This is the body of a hand punch, 1,000 a year for indoor use: it holds die, plunger and lever in line and takes 2 kN between die and pivot, with work entering at least 25 mm past the punch axis. From the point where that axis meets the base, forward and up: the die's 11.995 mm shank hangs 7.5 mm below a seat at 22 mm, clamped by an M6 screw from the front at 16.5 mm; the plunger has an 11.99 mm stem and a 17.95 mm shoulder, over a 17.5 mm spring standing at 81 mm; the lever's 27 mm hub is locked to a 7.94 mm pin, which turns in the frame 12.5 mm forward and 132 mm up, with stop faces landing at 103 mm behind the plunger and 115 mm in front. A stripper 17 mm wide is held by an M5 screw at 61.5 mm, on a face 17 mm to one side; a key and a 3 mm rod must reach the plunger at 74.5 mm, and three 4.5 mm wood screws hold the frame down.

A C-shape with this many faces and bores suits grey iron, sand cast on its side, with draft away from the centre plane. The throat is 31 mm deep. Behind it stand a 24 mm rim, an 8 mm web and a 21 mm back flange. The web alone, 50 mm deep, would see about 46 MPa at 2 kN.

Die and plunger share one 12 mm bore, honed in a single line, so their alignment needs no adjusting. Above 81 mm it steps to 18 mm for spring and shoulder.

The ear slot is 27.4 mm wide, and its two milled floors are the lever's stops. The pivot holes are reamed to 8 mm. Two lips, 17.2 mm apart, keep the stripper square. One 9.5 mm side hole admits both key and rod.

The foot has a long rear tongue with one screw and two front lugs, all with flats milled for the heads.

The model, in CadQuery:

```python
"""Frame."""

from math import cos, degrees, hypot, radians, sin, tan
import cadquery as cq

LEAD_IN = 0.5
DRAFT, BOSS_DRAFT, PANEL_DRAFT, FOOT_SLOPE = 2, 8, 25, 5
WEB_W, FLANGE_W, RIM_W, EARS_W, BOSSES_W = 8, 21, 24, 39, 44
EDGE_ROUND, THROAT_ROUND, BOSS_ROUND, PANEL_BLEND, HEAD_BLEND, FOOT_BLEND = 2.2, 1.8, 0.8, 7, 4, 6
FOOT_T, JAW_TOP, HEAD_Z, CHIN_Z, BACK_TOP = 10, 22.5, 51, 93, 104
THROAT, THROAT_R, RIM_T, JAW_FRONT = 31, 7, 5.5, 22
HEAD_D, BOSS_D, EAR_R = 32, 28, 17
PIVOT_X, PIVOT_Z = 12.5, 132
EAR_FRONT, EAR_TOP = PIVOT_X + EAR_R, PIVOT_Z + EAR_R
FLARE_FROM, FLARE_TO, FLARE_Z = -48, -26, 75
UPRIGHT = [(-87.5, 2, 0), (20, 2, 0), (20, 30, 3), (0, 30, 0), (0, 90, 0), (14, 90, 0),
           (EAR_FRONT, 122, 30), (EAR_FRONT, EAR_TOP, EAR_R), (2, EAR_TOP, 20), (-20, 124, 40),
           (-27, BACK_TOP, 12), (-54, BACK_TOP, 3), (-54, 89.5, 6), (-78, 64, 80)]
PANEL = [(-83, -5, 0), (-37, -5, 0), (-37, 57, 13), (40, 57, 0), (40, CHIN_Z, 0), (-40, 96, 40), (-73, 62, 75)]
HALF_FOOT = [(-112, 12.5, 12), (-60, 13.5, 300), (-7, 21.5, 70), (30, 45, 10.5), (33, 0, 0)]
FOOT = HALF_FOOT + [(x, -y, r) for x, y, r in HALF_FOOT[-2::-1]]
TAIL_X, TAIL_T, LUG_X, LUG_Y, LUG_T, FOOT_HOLE = -101, 9.5, 19.5, 25.5, 7, 5
FOOT_SEATS = [(TAIL_X, 0), (LUG_X, -LUG_Y), (LUG_X, LUG_Y)]
SEAT_W, RUN_OUT = 9.5, 7.94  # flats under the screw heads, which end in the cutter's radius
ACCESS_D, ACCESS_Z = 9.5, 74.5
SHOULDER_D, STEM_D, SPRING_FLOOR = 18, 12, 81  # stepped guide bore
LOWER_STOP, UPPER_STOP, GUIDE_REAR, GUIDE_CORNER = 103, 115, -12, 8.5  # the floors between the ears
DIE_SEAT, DIE_SEAT_REAR, DIE_BORE_END, SLUG_BORE = 22, -10, 10, 13
HUB_W, HUB_PLAY = 27, 0.4
PIVOT_BORE = 8
TABLE_TOP = 31.5
STRIP_W = 17
PAD_Y, PAD_W, PAD_LOW, PAD_TOP = 17, 21.5, 52.5, 67
PAD_LIP, PAD_PLAY = 1.2, 0.2  # two lips keep the stripper square
STRIP_SCREW = dict(name="round head screw JIS B 1101 M5x12", d=5, pitch=0.8, length=12, head_d=9, head_h=3.4)
DIE_SCREW = dict(name="cheese head screw ISO 1207 M6x35", d=6, pitch=1, length=35, head_d=10, head_h=3.9)
STRIP_SCREW_Z, DIE_SCREW_Z = 61.5, 16.5
FAR = 120  # a cut that runs out of the piece


def arcs(corners, grow=0):
    """Start, middle, end and centre of the arc at each corner; a counterclockwise outline can grow outwards."""
    points = [cq.Vector(x, y) for x, y, _ in corners]
    found = []
    for i, (_, _, r) in enumerate(corners):
        before = (points[i] - points[i - 1]).normalized()
        after = (points[(i + 1) % len(points)] - points[i]).normalized()
        turn = before.cross(after).z
        corner = points[i] + (before - after) * (grow / turn)
        if r:
            r += grow if turn > 0 else -grow
        half = before.getAngle(after) / 2
        inward = (after - before).normalized()
        found.append((
            corner - before * (r * tan(half)),
            corner + inward * (r / cos(half) - r),
            corner + after * (r * tan(half)),
            corner + inward * (r / cos(half)),
        ))
    return found


def outline(sketch, corners, grow=0):
    """A closed wire from corners (x, y, radius)."""
    for i, (start, middle, end, _) in enumerate(arcs(corners, grow)):
        go = sketch.lineTo if i else sketch.moveTo
        sketch = go(start.x, start.y)
        if corners[i][2]:
            sketch = sketch.threePointArc((middle.x, middle.y), (end.x, end.y))
    return sketch.close()


def drafted(corners, start, end, angle=DRAFT, neutral=0):
    """A side outline drawn out from the parting plane, with draft: flat sides and conical corners."""
    slope = tan(radians(angle))
    faces, rings = [], []
    for y in (start, end):
        grow = (neutral - y) * slope
        wire = outline(cq.Workplane("XZ", origin=(0, -y, 0)), corners, grow).val()
        faces.append(cq.Face.makeFromWires(wire))
        rings.append([[cq.Vector(p.x, -y, p.y) for p in arc] for arc in arcs(corners, grow)])
    near, far = rings
    for i, (_, _, r) in enumerate(corners):
        side = [near[i - 1][2], near[i][0], far[i][0], far[i - 1][2]]
        faces.append(cq.Face.makeFromWires(cq.Wire.makePolygon(side, close=True)))
        if r:
            a, _, b, centre = near[i]
            c, _, d, top = far[i]
            sweep = degrees((a - centre).getAngle(b - centre))
            if (a - centre).cross(b - centre).dot(top - centre) < 0:
                a, c = b, d
            profile = cq.Wire.makePolygon([centre, a, c, top], close=True)
            wedge = cq.Solid.revolve(profile, [], sweep, centre, top)
            faces += [f for f in wedge.Faces() if f.geomType() == "CONE"]
    return cq.Workplane(obj=cq.Solid.makeSolid(cq.Shell.makeShell(faces)))


def border(faces):
    """The edges round a patch of faces, less those in the parting plane."""
    edges = [e for f in faces for e in f.Edges()]
    return [e for e in edges if sum(e.isSame(other) for other in edges) == 1 and e.positionAt(0.5).y < -0.01]


def frame_casting():
    """The frame before machining: its near half, mirrored about the parting plane."""
    panel = drafted(PANEL, WEB_W / 2, BOSSES_W / 2, -PANEL_DRAFT, FLANGE_W / 2)
    panel = panel.faces(">Y").edges().fillet(PANEL_BLEND)

    rear, low, high, r = -THROAT - RIM_T, JAW_TOP - RIM_T, HEAD_Z + RIM_T, THROAT_R + RIM_T
    corners = [(rear, low, r), (JAW_FRONT, low, 3), (JAW_FRONT, TABLE_TOP, 3), (0, high, 3), (rear, high, r)]
    rim = drafted(corners, 0, RIM_W / 2).faces("<Y").edges().fillet(EDGE_ROUND)

    # Upright: as wide as its back flange, flaring out to the ears, with a sunk panel
    flare = outline(
        cq.Workplane("XY", origin=(0, 0, FLARE_Z)),
        [(-FAR, -FLANGE_W / 2, 0), (FLARE_FROM, -FLANGE_W / 2, 15), (FLARE_TO, -EARS_W / 2, 30),
         (FAR, -EARS_W / 2, 0), (FAR, -FAR, 0), (-FAR, -FAR, 0)],
    ).extrude(FAR)
    beside = (
        cq.Workplane("XY")
        .box(2 * FAR, FAR, FLARE_Z, centered=(True, False, False))
        .translate((0, -FLANGE_W / 2 - FAR, 0))
    )
    frame = drafted(UPRIGHT, 0, BOSSES_W / 2).cut(flare).cut(beside).cut(panel)
    chin = cq.Vertex.makeVertex(HEAD_D / 2, -FLANGE_W / 2, CHIN_Z)
    frame = frame.edges().sort(lambda e: e.distance(chin))[0].fillet(PANEL_BLEND)
    cheeks = frame.faces().filter(lambda f: f.normalAt().y < -0.8 and f.Center().y < -WEB_W).vals()
    frame = frame.newObject([e for e in border(cheeks) if e.positionAt(0.5).z > FOOT_T]).fillet(EDGE_ROUND)

    # Round head
    head_low = (JAW_TOP + HEAD_Z) / 2
    head = cq.Workplane("XY", origin=(0, 0, head_low)).cylinder(
        BACK_TOP - head_low, HEAD_D / 2, centered=(True, True, False)
    )
    far_half = cq.Workplane("XZ").rect(4 * FAR, 4 * FAR).extrude(-FAR)
    frame = frame.union(head).cut(far_half)
    roots = []
    for e in frame.edges().vals():
        p = e.positionAt(0.5)
        if abs(hypot(p.x, p.y) - HEAD_D / 2) < 0.001 and p.y < -0.01 and p.z > HEAD_Z:
            roots.append(e)
    frame = frame.newObject(roots).fillet(HEAD_BLEND)

    # Foot
    foot = (
        cq.Workplane("YZ")
        .polyline([(0, 0), (0, FOOT_T), (-FOOT_T / tan(radians(FOOT_SLOPE)), 0)])
        .close()
        .extrude(FAR, both=True)
    )
    frame = frame.union(foot)
    deck = frame.faces().filter(lambda f: f.normalAt().z > 0.99).sort(lambda f: f.Area())[-1].vals()
    frame = frame.newObject([e for e in border(deck) if e.positionAt(0.5).y > -RIM_W / 2]).fillet(FOOT_BLEND)
    frame = frame.cut(outline(cq.Workplane("XY").rect(3 * FAR, 3 * FAR), FOOT).extrude(JAW_TOP))
    sole = frame.faces().filter(lambda f: f.BoundingBox().zmin < 0.01 and f.Center().y < -0.01).vals()
    frame = frame.newObject(border(sole)).fillet(EDGE_ROUND)

    # Throat, with its rim
    corners = [(FAR, JAW_TOP, 0), (FAR, HEAD_Z, 0), (-THROAT, HEAD_Z, THROAT_R), (-THROAT, JAW_TOP, THROAT_R)]
    frame = frame.union(rim).cut(drafted(corners, -1, EARS_W / 2, -DRAFT))
    inside = frame.faces(
        cq.selectors.BoxSelector((-THROAT - 1, -FAR, JAW_TOP - 1), (FAR, 1, HEAD_Z + 1), boundingbox=True)
    ).filter(lambda f: abs(f.normalAt().y + sin(radians(DRAFT))) < 0.001)
    frame = frame.newObject(border(inside.vals())).fillet(THROAT_ROUND)

    # Pivot boss
    boss = (
        cq.Workplane("XZ", origin=(PIVOT_X, 1 - EARS_W / 2, PIVOT_Z))
        .circle(BOSS_D / 2)
        .extrude((BOSSES_W - EARS_W) / 2 + 1, taper=BOSS_DRAFT)
    )
    frame = frame.union(boss).faces("<Y").edges().fillet(BOSS_ROUND)
    return frame.mirror("XZ", union=True)


def stripper_pad():
    x = PAD_W / 2
    return drafted([(-x, PAD_LOW, 2), (x, PAD_LOW, 2), (x, PAD_TOP, 2), (-x, PAD_TOP, 2)], WEB_W, PAD_Y + PAD_LIP, neutral=PAD_Y)


frame = frame_casting().union(stripper_pad())

# Flats for the die table and the three frame screws
frame = frame.cut(
    cq.Workplane("XZ")
    .pushPoints([(DIE_SEAT_REAR + FAR / 2, DIE_SEAT + RUN_OUT), (TAIL_X + (SEAT_W - FAR) / 2, TAIL_T + RUN_OUT)])
    .slot2D(FAR + 2 * RUN_OUT, 2 * RUN_OUT)
    .extrude(RIM_W, both=True)
)
frame = frame.cut(
    cq.Workplane("YZ", origin=(LUG_X - SEAT_W / 2, 0, 0))
    .pushPoints([(-LUG_Y, LUG_T + RUN_OUT), (LUG_Y, LUG_T + RUN_OUT)])
    .slot2D(SEAT_W + 2 * RUN_OUT, 2 * RUN_OUT)
    .extrude(FAR)
)

# Seat for the stripper
frame = frame.cut(
    cq.Workplane("XZ", origin=(0, -PAD_Y, STRIP_SCREW_Z)).rect(STRIP_W + PAD_PLAY, PAD_W).extrude(FAR)
)

# Slot between the ears: its two floors stop the lever
frame = frame.cut(cq.Workplane("XY", origin=(0, 0, UPPER_STOP)).rect(FAR, HUB_W + HUB_PLAY).extrude(FAR))
frame = frame.cut(
    cq.Workplane("XY", origin=(GUIDE_REAR - FAR / 2, 0, LOWER_STOP))
    .rect(FAR, HUB_W + HUB_PLAY)
    .extrude(FAR)
    .edges("|Z")
    .fillet(GUIDE_CORNER)
)

# Slug passage, die bore and plunger guides, in line
frame = frame.cut(cq.Workplane("XY").circle(SLUG_BORE / 2).extrude(DIE_BORE_END))
for d, top, end in (SHOULDER_D, UPPER_STOP, SPRING_FLOOR), (STEM_D, SPRING_FLOOR, 0):
    frame = frame.copyWorkplane(cq.Workplane("XY", origin=(0, 0, top))).cskHole(d, d + 2 * LEAD_IN, 90, top - end)

# Pivot, access and screw holes
frame = frame.copyWorkplane(cq.Workplane("XZ", origin=(PIVOT_X, -BOSSES_W / 2, PIVOT_Z))).cskHole(
    PIVOT_BORE, PIVOT_BORE + 2 * LEAD_IN, 90, FAR
)
for plane, z, d in (("XZ", ACCESS_Z, ACCESS_D), ("XZ", STRIP_SCREW_Z, STRIP_SCREW["d"]),
                    ("YZ", DIE_SCREW_Z, DIE_SCREW["d"])):
    frame = frame.cut(cq.Workplane(plane, origin=(0, 0, z)).circle(d / 2).extrude(FAR))
frame = frame.cut(cq.Workplane("XY").pushPoints(FOOT_SEATS).circle(FOOT_HOLE / 2).extrude(FOOT_T))

result = frame
```
